Design the cover that wraps the nose and both flanks of a floor-cleaning robot; 300 a year, wiped with detergent, carrying only small sensors. Datum: floor centre, y rearward, z up.

- Body: half width 286 + 0.026y − 0.030z; nose at y −352, bowed to radius 700, corners 126.
- Lower edge: z 261. Rear edge (y, z): (34, 261), (47, 420), (62, 1040).
- Top edge: z 1009, falling from y −122 to 943 at y −340.
- In front lies a dark band. Your edge beside it runs (−40, 1040), (−66, 722), (−228, 538), (−314, 413), then level across the nose. The band's sides converge forward by 7° and its front leans back 4.5°, so its face lies deeper than yours.
- A sight tube shows in each flank: opening 45 × 567, centred (15.5, 710), tilted 1.4°. Its scale line runs (−71, 359) to (−64, 598).
- Three sensors with 22 mm stems: x 0, z 345; x ±236, z 351. The outer two need flat seats for 42 × 64 bezels.
- Fixing: four angle brackets, bonded inside at x ±90 on the nose and at y −112 on the flanks, stand on the frame at z 273. A tongue bonded inside the top of each flank tucks behind the next cover to the rear.

One wrap-round piece avoids a seam across the nose. At 300 a year a steel mould of this size would not pay, so I vacuum form it from 8 mm ABS and trim it on a router. The mould stands 414 deep and has about 1.0 m² of surface over a mouth of 0.4 m², so the sheet thins to 8 × 0.4 / 1.0 = 3.2 mm on average, close to the 3 mm drawn; a 3 mm sheet would end at 1.2. Drawn plainly, the sheet would stay thick where it first touches the mould and thin far below that average in the corners, so it is blown into a bubble before the mould rises into it. The wall at the nose corners and sensor seats is still to be measured on the first covers. The flanks open toward the rear by 1.5° a side, which lets the sheet leave its mould.

The band's face lies deeper and at another angle, so a plain edge would leave a step of changing height. A bevel along the whole edge leads down to the band instead.

The corner sensors sit where the nose is round. Each gets a flat seat that stands 3 out, 2 mm larger than its bezel, with flanks sloped at 58° so that the sheet can flow over them. The three stem holes are 22 mm.

The sight-tube openings have 16 mm corner radii and are routed. The scale is a groove 2 wide and 0.6 deep with a tick at its top, which wiping cannot remove.

CAD program (build123d, mm):

```python
"""Surround."""

import math
from functools import cache
from build123d import *

WALL = 3
BODY_HALF, LEAN, TOE = 286, 1.7, 1.5  # half width at the floor; the sides lean in and converge forward
NOSE_Y, NOSE_R, NOSE_BOW = -352, 126, 700
BACK_Y, BACK_LEAN, BACK_R = 329, 2.6, 45
SHIELD_Y, SHIELD_LEAN, SHIELD_TOE, SHIELD_BOW = -372, 4.5, 7, 1000
SHIELD_CORNERS = ((300, 133), (1100, 155))  # height, corner radius
NOSE_LOW = 261
RIM_Z = 1009
RIM = ((-340, 943), (-122, RIM_Z, 450), (400, RIM_Z))  # y, z, radius: the covers' common top edge
BAND_EDGE = ((-40, 1040), (-66, 722, 80), (-228, 538, 400), (-314, 413, 14), (-400, 413))
SURROUND_EDGE = ((62, 1040), (47, 420, 900), (34, NOSE_LOW, 78), (-400, NOSE_LOW))
BEVEL_SIDE = (  # y, z of the bevel's outer crease; y, z of its inner edge
    (-21, 1045, -40, 1045), (-28, 955, -47, 955), (-35, 865, -54, 865), (-42, 785, -61, 785), (-50, 725, -68, 730),
    (-68, 681, -85, 700), (-108, 635, -123, 657), (-150, 586, -162, 613), (-192, 534, -199, 571), (-228, 485, -230, 533),
    (-257, 442, -255, 499), (-281, 409, -277, 467), (-300, 393, -296, 439),
)
BEVEL_FRONT = ((200, 388, 178, 418), (160, 388, 145, 413), (110, 388, 100, 413), (55, 388, 50, 413), (0, 388, 0, 413))  # the same in x, z
GROOVE, LEVEL_SCALE = (2, 0.6), ((-71, 359), (-64, 598), (-78, 598))  # width, depth; the scale's line and its top tick in y, z
CORNER_SENSOR, CORNER_SEAT, CORNER_FLARE = (42, 64), 3, 58  # the sensor's seat stands out so far, and its flanks lean so much
NOSE_SENSOR_Z = 345
CORNER_X = 236
CORNER_Z = 351
SENSOR_HOLE = 22
LEVEL_Y, LEVEL_Z, LEVEL_TILT, LEVEL_SLOT = 15.5, 710.5, -1.4, (45, 567, 16)
REAR_SENSOR_AT = (175, 410)
SIDES = (-1, 1)  # right, left
Z = Vector(0, 0, 1)
CUT, KEEP = Mode.SUBTRACT, Mode.INTERSECT


def tan(angle):
    return math.tan(math.radians(angle))


def side_x(y, z):
    return BODY_HALF + y * tan(TOE) - z * tan(LEAN)


def shield_y(z):
    return SHIELD_Y + z * tan(SHIELD_LEAN)


def back_y(z):
    return BACK_Y - z * tan(BACK_LEAN)


def outline(corners, grow=0):
    """A face through corners (u, v) or (u, v, radius)."""
    points = [c[:2] for c in corners]
    turn = sum(a[0] * b[1] - a[1] * b[0] for a, b in zip(points, points[1:] + points[:1]))
    with BuildSketch() as face:
        Polygon(*(points if turn > 0 else points[::-1]), align=None)
        for u, v, radius in (c for c in corners if len(c) > 2):
            fillet(face.vertices().sort_by_distance((u, v, 0))[0], radius)
        if grow:
            offset(amount=grow, kind=Kind.INTERSECTION)
    return face.sketch


def both(half):
    """The corners of a symmetric outline, from those of its right half."""
    return [*half, *((-c[0], *c[1:]) for c in reversed(half) if c[0])]


def rounded(width, height, radius, at=(0, 0), turn=0):
    with BuildSketch() as face:
        with Locations(at):
            RectangleRounded(width, height, radius, rotation=turn)
    return face.sketch


def groove(points):
    """An engraved line through points (u, v), in a face that lies on z = 0."""
    width, depth = GROOVE
    with BuildPart() as line:
        with BuildSketch():
            for a, b in zip(map(Vector, points), map(Vector, points[1:])):
                SlotCenterPoint((a + b) / 2, b, width)
        extrude(amount=depth, both=True)
    return line.part


def facing(point, out, along=None):
    """A place at the point, with its z toward out."""
    return Plane(point, x_dir=along, z_dir=out).location


def upright(point, normal):
    """A place on a wall: z out of it, y up it."""
    return facing(point, normal, Z.cross(normal))


def on_side(side, y, z, inset=0):
    """A place on the body's flat side, with z outward and x to the rear."""
    return facing((side * BODY_HALF, 0, 0), (side, -tan(TOE), tan(LEAN)), (side * tan(TOE), 1, 0)) * Pos(y, side * z, -inset)


def in_side(side, y, z, inset, thickness):
    """The place of a flat piece that lies in the side, the same way up on both sides."""
    return on_side(1, y, z, inset + thickness) if side > 0 else on_side(-1, y, z, inset) * Rot(180, 0, 0)


def on_back(x, z, inset=0):
    return upright(Vector(x, back_y(z), z), Vector(0, 1, tan(BACK_LEAN))) * Pos(0, 0, -inset)


def plan(half, front, back, corner, bow, toe, inset):
    """A level section: straight sides, a bowed front and round corners."""
    with BuildSketch() as face:
        add(outline(both([(half - inset + y * tan(toe), y) for y in (front - 10, back - inset)])))
        with Locations((0, front + bow)):
            Circle(bow - inset, mode=KEEP)
        fillet(face.vertices().sort_by(Axis.Y)[:2], corner - inset)
        fillet(face.vertices().sort_by(Axis.Y)[-2:], BACK_R - inset)
    return face.sketch


@cache
def body_form(inset=0):
    with BuildPart() as form:
        for z in (0, 1100):
            with BuildSketch(Plane.XY.offset(z)):
                add(plan(side_x(0, z), NOSE_Y, back_y(z), NOSE_R, NOSE_BOW, TOE, inset))
        loft(ruled=True)
    return form.part


@cache
def shield_form(inset=0):
    with BuildPart() as form:
        for z, corner in SHIELD_CORNERS:
            with BuildSketch(Plane.XY.offset(z)):
                add(plan(side_x(0, z) - 1, shield_y(z), 400, corner, SHIELD_BOW, SHIELD_TOE, inset))
        loft(ruled=True)
    return form.part


def spot(form, start, way):
    """Where a line from outside meets a form: the point, and the form's normal there."""
    return form.find_intersection_points(Axis(start, way))[0]


def from_side(form, y, z, side=1):
    return spot(form, (500 * side, y, z), (-side, 0, 0))


def from_front(form, x, z):
    return spot(form, (x, -500, z), (0, 1, 0))


def across(face):
    """A side outline (y, z), run through the whole width."""
    with BuildPart() as prism:
        with BuildSketch(Plane.YZ.offset(-400)):
            add(face)
        extrude(amount=800)
    return prism.part


def under_rim(grow=0):
    return outline([(-400, 0), (-400, RIM[0][1]), *RIM, (400, 0)], grow)


def ahead_of(edge, grow=0):
    return outline([*edge, (-400, 1040)], grow)


@cache
def bevel_lines():
    """Points on the crease and on the inner edge of the surround's bevel, from wing to wing."""
    body, shield = body_form(), shield_form(-1.6)
    rows = [(from_side(body, a, b)[0], from_side(shield, c, d)[0]) for a, b, c, d in BEVEL_SIDE]
    rows += [(from_front(body, a, b)[0], from_front(shield, c, d)[0]) for a, b, c, d in BEVEL_FRONT]
    return rows + [tuple(Vector(-p.X, p.Y, p.Z) for p in row) for row in rows[-2::-1]]


@cache
def bevel_form(inset=0):
    """What the bevel takes off the surround, all along the band."""
    rows, sections = bevel_lines(), []
    for k, (crease, edge) in enumerate(rows):
        run = sum(rows[min(k + 1, len(rows) - 1)], Vector()) - sum(rows[max(k - 1, 0)], Vector())
        out = run.cross(edge - crease).normalized()
        out *= math.copysign(1, out.dot(Vector(crease.X, crease.Y, 0)))
        a, b = crease + (crease - edge) * 0.6 - out * inset, edge + (edge - crease) * 0.8 - out * inset
        sections.append((a, b, b + out * 50, a + out * 20))
    rails = [Edge.make_spline(list(points), parameters=list(range(len(rows)))) for points in zip(*sections)]
    flanks = [Face.make_surface_from_curves(a, b) for a, b in zip(rails, rails[1:] + rails[:1])]
    return Solid(Shell([*flanks, *(Face(Wire.make_polygon(sections[k])) for k in (0, -1))]))


def corner_seats():
    return [upright(*from_front(body_form(), s * CORNER_X, CORNER_Z)) * Pos(0, 0, CORNER_SEAT) for s in SIDES]


@cache
def surround_form(inset=0):
    (width, height), grow = CORNER_SENSOR, 2 - 0.6 * inset
    with BuildPart() as form:
        add(body_form(inset))
        for seat in corner_seats():
            with BuildSketch(Plane(seat).offset(-inset)):
                RectangleRounded(width + grow, height + grow, (width + grow) / 2 - 1)
            extrude(amount=-12, taper=-CORNER_FLARE)
        add(bevel_form(inset), mode=CUT)
    return form.part


@cache
def oval_seats():
    return [upright(*from_front(body_form(), 0, NOSE_SENSOR_Z)), *(on_back(s * REAR_SENSOR_AT[0], REAR_SENSOR_AT[1]) for s in SIDES)]


def surround_outline():
    return (ahead_of(SURROUND_EDGE) - ahead_of(BAND_EDGE)) & under_rim()


def level_slot():
    return rounded(*LEVEL_SLOT, (LEVEL_Y, LEVEL_Z), LEVEL_TILT)


with BuildPart() as surround:
    add(surround_form())
    add(across(surround_outline() - level_slot()), mode=KEEP)
    add(surround_form(WALL), mode=CUT)
    with Locations(oval_seats()[0], *corner_seats()):
        Cylinder(SENSOR_HOLE / 2, 16, mode=CUT)
    with Locations(*[in_side(s, 0, 0, 0, 0) for s in SIDES]):
        add(groove(LEVEL_SCALE), mode=CUT)

result = surround.part
```
